- Clamps two bearings' inner rings on a worm shaft, and lets a screwdriver turn the shaft from that side of the housing.
- Datum: outer face of the last inner ring, z = 0.
- Shaft: an M5 stud ends at z = 8.
- Inner ring: bore 5 mm, outside 7.6 mm. The shield and outer ring round it stand still.
- A fixed sleeve surrounds the space from z = 0 to 14.3; its bore is 10.3 mm.
- The housing's cover has a 9 mm hole, with its outer face at z = 16.4. Nothing may stand out of it.
- Load: 18 N of thrust at 1,400 rpm, and hand torque in both directions.
- How many: 1,500 a year.

Two jobs, one axis: a nut that is long enough to be reached from outside. It is turned from 303 stainless bar, 8 mm across and 15.9 mm long, so it ends 0.5 mm inside the cover's outer face. All round, it has 0.5 mm of room in the cover's hole and about 1 mm in the sleeve.

A flush end, at 16.4 mm, would leave nothing for tolerances: the usual ±0.2 mm on a turned length could by itself make it stand 0.2 mm out of the cover, where nothing may. At 15.9 mm, the longest part still ends 0.3 mm inside, and that is left for the tolerances of the housing and the bearings.

The clamping face is chamfered down to 7 mm. It presses on the 7.6 mm inner ring and can't touch the shield.

The M5 thread is 9.3 mm deep for a stud of 8, so the face meets the ring before the stud meets the end of the thread. Above the core hole, 3.8 mm of solid metal remains under the screwdriver slot, which is 1 mm wide and 1.2 mm deep.

Turning by hand in one direction would unscrew it. The thread is therefore fixed with a medium thread locker, which hand tools can still undo.

The model, in CadQuery:

```python
"""Joint. Nut and extension of the worm: it carries a screwdriver slot out to the housing's cover."""

import cadquery as cq

PITCH = {2: 0.4, 2.5: 0.45, 3: 0.5, 4: 0.7, 5: 0.8, 6: 1, 17: 1}  # ISO metric, coarse but for M17 x 1
TAP_DRILL = {2: 1.6, 2.5: 2.05, 3: 2.5, 4: 3.3, 5: 4.2, 6: 5.2, 17: 16}  # the M6 core also passes an M5 screw
FIXED_BEARING = (5, 13, 4, 7.6)  # 695, two face to face
FIXED_BEARING_X = 16
SPACER_T = 0.5
FIXED_PAIR_X = (FIXED_BEARING_X, FIXED_BEARING_X + FIXED_BEARING[2] + SPACER_T)
FIXED_BEARING_END = FIXED_PAIR_X[1] + FIXED_BEARING[2]
BODY_FAR = 39
PLATE_T = 1.9
WORM_SHOULDER_D = 7
WORM_STUD = 5
OVERRIDE_D, OVERRIDE_CHAMFER, OVERRIDE_SLOT_W, OVERRIDE_SLOT_DEEP = 8, 0.5, 1, 1.2
JOINT_SHORT = 0.5  # the joint ends inside the cover's outer face, so that tolerances can't make it stand out
JOINT_L, JOINT_THREAD_DEEP = BODY_FAR + PLATE_T - FIXED_BEARING_END - JOINT_SHORT, 9.3


def drilled_depth(thread, depth):
    return depth + 2 * PITCH[thread]


# z = 0 clamps the inner rings of the fixed bearings.
joint = (
    cq.Workplane("XY")
    .circle(OVERRIDE_D / 2)
    .extrude(JOINT_L)
    .faces(">Z")
    .chamfer(OVERRIDE_CHAMFER)
    .faces("<Z")
    .chamfer((OVERRIDE_D - WORM_SHOULDER_D) / 2)
)

# a blind tapped hole, with its deeper core hole
joint = (
    joint.faces("<Z")
    .workplane(origin=(0, 0, 0))
    .hole(TAP_DRILL[WORM_STUD], drilled_depth(WORM_STUD, JOINT_THREAD_DEEP))
    .faces("<Z")
    .workplane(origin=(0, 0, 0))
    .hole(WORM_STUD, JOINT_THREAD_DEEP)
)

joint = (
    joint.faces(">Z")
    .workplane(origin=(0, 0, JOINT_L))
    .rect(OVERRIDE_SLOT_W, 2 * OVERRIDE_D)
    .cutBlind(-OVERRIDE_SLOT_DEEP)
)

result = joint
```
